- Seat for one lift cylinder and one guide column, in a corner of a cart's frame.
- Datum: x from the cart's middle, y along it, z from the floor.
- Welded between a beam at x 390, a sill at x 972, a cross web at y 395 and a bulkhead at y 675. Seat face at z 95; nothing below z 50.
- Cylinder at (800, 545): foot 124 mm square, spigot 28.5 mm, four M12 bolts at 48 mm each way. It presses down with up to 22 kN.
- Column at (540, 545): an 84 mm hub passes through and must shift 3 mm each way; four M12 bolts on a 120 mm circle, at 45 degrees.
- All M12 bolts reach 20 mm below the seat face.
- Switch bracket: two M8 screws at (652, 517) and (652, 573).
- Welded on: table stop at (850, 440), safety prop's fork. 200 a year.

The cylinder's load and the bolts both ask for a thick plate. At 25 mm, all 20 mm of each M12 bolt below the seat finds thread. The plate spans 280 mm between bulkhead and cross web. If only a strip as wide as the cylinder's foot worked, less a 30 mm spigot hole, 22 kN would bend it at about 125 MPa. S355 takes that easily, and the plate is held on all four sides.

The 582 x 280 mm outline and the two large holes are laser-cut. The spigot's hole is 30 mm, which leaves room to line up the cylinder. The hub's hole is 90 mm, for its 3 mm of shift each way. The M12 and M8 holes are drilled and tapped after welding, so that weld shrinkage doesn't move the pattern.

The part in CadQuery (millimetres):

```python
"""Bed plate. Seat of one cylinder and one guide column; z = 0 is the middle of its thickness, 82.5 above the floor"""

import math
import cadquery as cq

SIDES = (-1, 1)
WIDTH = 2000
SKIN_T = 3
OVERHANG = 5
FRAME_X = WIDTH / 2 - OVERHANG - SKIN_T
WELL_Y = 675
RIB_T = 15
WEB_T = 20
HEAVY_T = 25
BEAM_OUT = 390
SILL_X = FRAME_X - WEB_T
BAY_Y = 380
TABLE_Y = 660
GIRDER_IN = 450
GIRDER_OUT = TABLE_Y - WEB_T
LIFT_Y = (GIRDER_IN + GIRDER_OUT) / 2
CYLINDER_X = 800
CYLINDER_BOLTS = [(a * 48, b * 48) for a in SIDES for b in SIDES]
CYLINDER_PILOT = 30
GUIDE_X = 540
FOOT_HUB = 84
FOOT_PCD = 120
FOOT_SETTING = 6
SWITCH_X = GUIDE_X + 84
SWITCH_SCREWS = [(28, -28), (28, 28)]


def circle_of(pcd, count=4, first=45):
    turns = [math.radians(first + 360 * k / count) for k in range(count)]
    return [(pcd / 2 * math.cos(a), pcd / 2 * math.sin(a)) for a in turns]


def moved(points, x, y):
    return [(x + a, y + b) for a, b in points]


result = (
    cq.Workplane("XY", origin=(0, 0, -HEAVY_T / 2))
    .moveTo((BEAM_OUT + SILL_X) / 2, (BAY_Y + RIB_T + WELL_Y) / 2)
    .rect(SILL_X - BEAM_OUT, WELL_Y - BAY_Y - RIB_T)
    .pushPoints([(GUIDE_X, LIFT_Y)])
    .circle((FOOT_HUB + FOOT_SETTING) / 2)
    .pushPoints([(CYLINDER_X, LIFT_Y)])
    .circle(CYLINDER_PILOT / 2)
    .pushPoints(moved(CYLINDER_BOLTS, CYLINDER_X, LIFT_Y) + moved(circle_of(FOOT_PCD), GUIDE_X, LIFT_Y))
    .circle(12 / 2)
    .pushPoints(moved(SWITCH_SCREWS, SWITCH_X, LIFT_Y))
    .circle(8 / 2)
    .extrude(HEAVY_T)
)
```
